The encoder of a servo motor is clamped on the shaft's end, and its body, 85 g and 50 mm across, must be kept from turning without straining its bearings. Seen along the shaft with the axis as origin, the body has two M3 bosses, 6.4 mm across, at (−9, 18) and (9, −18). The motor's casting has pads with M3 threads at (±30, 0), on the opposite side of this part. The body moves up to 0.3 mm each way along the shaft and follows its run-out, yet must not swing at under 1 kHz. In assembly it has to be turned by up to 8° each way. The shaft, 14 mm thick, passes through the middle; the chamber is 72 mm wide, with 3 mm free ahead and 1.7 mm behind. In this part's plane four bosses of the casting, at 45° to the x and y axes, reach in to 29 mm from the shaft's axis. Two wiring plugs reach in further: to 25.8 mm between 55° and 95°, and to 26.7 mm between 114° and 126°, counted from x toward y. It runs at up to 120 °C; 10,000 a year.

The part has to be stiff in one direction and soft in the others. A flat strip with narrow links does this if torque only pulls or pushes them lengthwise.

Two links lead from the encoder's screws to a ring braced by 5 mm struts, and two more, square to them, lead from the ring to wings on the casting's pads. Each link is 1.6 mm wide and about 20 mm long. Sideways run-out bends one pair or the other, and movement along the shaft bends them all through their 0.8 mm thickness. I estimate 1,400 Hz in rotation, still to be tested.

The wings have arc slots 3.4 mm wide on a 30 mm radius, which give the 8° each way. The ring's 16 mm hole clears the shaft by 1 mm. The corners where the links meet lie 27.4 mm from the axis; they clear the bosses by 1.5 mm and, at the full 8°, the nearer plug by 1.2 mm.

Hard 301 strip is springy as delivered, so the whole outline is pierced and blanked in one stroke, then tumbled to take off burrs where cracks could start.

The part in CadQuery (millimetres):

```python
"""Encoder flexure. Two links tie the encoder to a braced ring, and two more, square to them, tie the ring to the wings.

Torque only pulls the links (2200 N m/rad, 1400 Hz with the encoder); run-out and growth bend them (160 N/mm across the shaft, 11 along it)."""

import math

import cadquery as cq

M3_CLEAR = 3.4
ENCODER_HOLE = (-9, 18)
FLEXURE_CIRCLE = 60
FLEXURE_T, FLEXURE_OUT, FLEXURE_IN, STRUT_W, EYE_D = 0.8, 30, 16, 5, 7.2
LINK_W, LINK_AT, LINK_SLIT, WING_ROOT, WING_W, WING_END, WING_ARC = 1.6, 20, 1.4, 5, 18, 34, 16


def arc_slot(radius, arc, width, depth):
    """A slot along an arc about the origin, with its middle on +x."""
    a = math.radians(arc / 2)
    c, s = math.cos(a), math.sin(a)
    inner, outer = radius - width / 2, radius + width / 2
    tip = (radius * c - width / 2 * s, radius * s + width / 2 * c)
    return (
        cq.Workplane("XY")
        .moveTo(inner * c, -inner * s)
        .threePointArc((inner, 0), (inner * c, inner * s))
        .threePointArc(tip, (outer * c, outer * s))
        .threePointArc((outer, 0), (outer * c, -outer * s))
        .threePointArc((tip[0], -tip[1]), (inner * c, -inner * s))
        .close()
        .extrude(depth)
    )


eye, level = ENCODER_HOLE
outer, top = LINK_AT + LINK_W / 2, level + LINK_W / 2
root = WING_ROOT - WING_W / 2

# the strut ends where the centrelines of the two links meet
strut = (
    cq.Workplane("XY")
    .box(LINK_AT + level, STRUT_W, FLEXURE_T, centered=(False, True, False))
    .rotate((0, 0, 0), (0, 0, 1), math.degrees(math.atan2(level, LINK_AT)))
    .intersect(cq.Workplane("XY").box(LINK_AT, level, FLEXURE_T, centered=False))
)

# both links and the wing
half = (
    cq.Workplane("XY")
    .polyline([
        (eye, top),
        (outer, top),
        (outer, root),
        (outer + LINK_SLIT, root),
        (outer + LINK_SLIT, WING_W / 2),
        (WING_END, WING_W / 2),
        (WING_END, -WING_W / 2),
        (outer - LINK_W, -WING_W / 2),
        (outer - LINK_W, top - LINK_W),
        (eye, top - LINK_W),
    ])
    .close()
    .extrude(FLEXURE_T)
    .edges("|Z").edges(">X").fillet(3)
    .edges(cq.selectors.NearestToPointSelector((outer, top, FLEXURE_T / 2))).fillet(LINK_W)
    .union(strut)
    .union(cq.Workplane("XY").center(*ENCODER_HOLE).circle(EYE_D / 2).extrude(FLEXURE_T))
    .cut(cq.Workplane("XY").center(*ENCODER_HOLE).circle(M3_CLEAR / 2).extrude(FLEXURE_T))
    .cut(arc_slot(FLEXURE_CIRCLE / 2, WING_ARC, M3_CLEAR, FLEXURE_T))
)

flexure = (
    cq.Workplane("XY")
    .circle(FLEXURE_OUT / 2)
    .extrude(FLEXURE_T)
    .union(half)
    .union(half.rotate((0, 0, 0), (0, 0, 1), 180))
    .cut(cq.Workplane("XY").circle(FLEXURE_IN / 2).extrude(FLEXURE_T))
)

result = flexure
```
